Inside a vacuum check valve, a sliding stem runs in a plastic bush. The part wanted here holds that bush on the axis while gas flows past. Measure from the housing's step, toward the inlet.

- Housing: bore 40 mm (+0.02/0), 6 mm deep, then flaring to 42 mm. The step closes the bore to a 33 mm opening.
- Bush: shank 9.04 h8, pressed in from the inlet side; its 14 mm collar must rest 6 mm from the step.
- Gas passage through the 33 mm opening: at least 490 mm².
- Load toward the step: 4.2 N from a spring, and an estimated 1.1 kN when the valve slams open.
- It must stay put without loose fasteners and leave no sealed pockets.
- Clean dry gas, −20 to 150 °C.
- 1,000 a year.

Both loads push toward the step, so a light press fit is enough to hold the guide and the step takes the force. I turn it from 304 stainless steel, with rim and hub bore in one chucking for concentricity, then mill the windows.

Three spokes, 6 mm wide and 6 mm deep, join a 14 mm hub to the rim. Inside the 33 mm opening they leave π/4 × (33² − 14²) − 3 × 6 × 9.5 = 530 mm², or about 520 after the R3.5 corners. In a slam each spoke carries 367 N about 10 mm out: 3670 / 36 = 102 MPa, roughly half of yield at room temperature and 70% of it at 150 °C.

The press land is 40.04 mm across but only 2.5 mm long, with a slow taper ahead of it to start the fit straight. Beyond that the rim is cut back, so only the spoke ends touch the step. That opens the corner behind the rim to the windows, and no gas is trapped there. The hub bore is 9 H7, chamfered for the bush, whose collar covers the chamfer. By itself that would make a sealed pocket of about 5 mm³, which the brief rules out. So a vent groove, 1 mm wide and 0.3 mm deep, is milled with the windows and runs across the hub's inlet face from the chamfer to one of them.

CAD program (build123d, mm):

```python
"""Guide. A spoked disc; spring and flow push it against the housing's step.

z = 0 is the inlet face, on which the bush's collar rests; z runs toward the step, which is at z = 6.
"""

from build123d import *

CHAMFER = 0.6
GUIDE_SEAT_D = 40
TIGHT = 0.04
GUIDE_D, GUIDE_T, LAND_L = GUIDE_SEAT_D + TIGHT, 6, 2.5  # a light press fit on a short land, behind a slow taper
TAPER_D, TAPER_TOP = GUIDE_SEAT_D - 0.2, 5
HUB_D, HUB_BORE = 14, 9
SPOKES, SPOKE_W, WINDOW_D, WINDOW_R = 3, 6, 36, 3.5
FOOT_D = WINDOW_D - 1  # only the spokes bear on the step, so the corner behind the rim is open to the windows
VENT_W, VENT_H = 1, 0.3  # a groove under the bush's collar, from the hub bore's chamfer to a window


def rim(piece, d, z):
    """The circular edge of diameter d at height z."""
    circles = piece.edges().filter_by(GeomType.CIRCLE)
    return [e for e in circles if abs(2 * e.radius - d) < 0.01 and abs(e.arc_center.Z - z) < 0.01]


def half_section(*corners):
    """Corners given as (diameter, height), as points of a sketch to revolve."""
    return [(d / 2, z) for d, z in corners]


def guide_window():
    """One window between two spokes, centred on +x."""
    with BuildSketch() as ring:
        Circle(WINDOW_D / 2)
        Circle(HUB_D / 2, mode=Mode.SUBTRACT)
        with PolarLocations(WINDOW_D / 2, SPOKES, start_angle=180 / SPOKES):
            Rectangle(WINDOW_D, SPOKE_W, mode=Mode.SUBTRACT)
        fillet([v for v in ring.vertices() if abs(v.Y) > 0.01], WINDOW_R)
    return ring.faces().sort_by(Axis.X)[-1]


window = guide_window()
with BuildPart() as guide:
    with BuildSketch(Plane.XZ):
        Polygon(half_section((0, 0), (GUIDE_D, 0), (GUIDE_D, LAND_L), (TAPER_D, TAPER_TOP), (FOOT_D, GUIDE_T), (0, GUIDE_T)), align=None)
    revolve(axis=Axis.Z)
    Hole(HUB_BORE / 2)
    chamfer(rim(guide, HUB_BORE, 0), CHAMFER)
    with BuildSketch():
        with PolarLocations(0, SPOKES):
            add(window)
    extrude(amount=GUIDE_T, mode=Mode.SUBTRACT)
    with BuildSketch():  # vent groove, from the bore out into the window on +x
        Rectangle(HUB_D, VENT_W, align=(Align.MIN, Align.CENTER))
    extrude(amount=VENT_H, mode=Mode.SUBTRACT)

result = guide.part
```
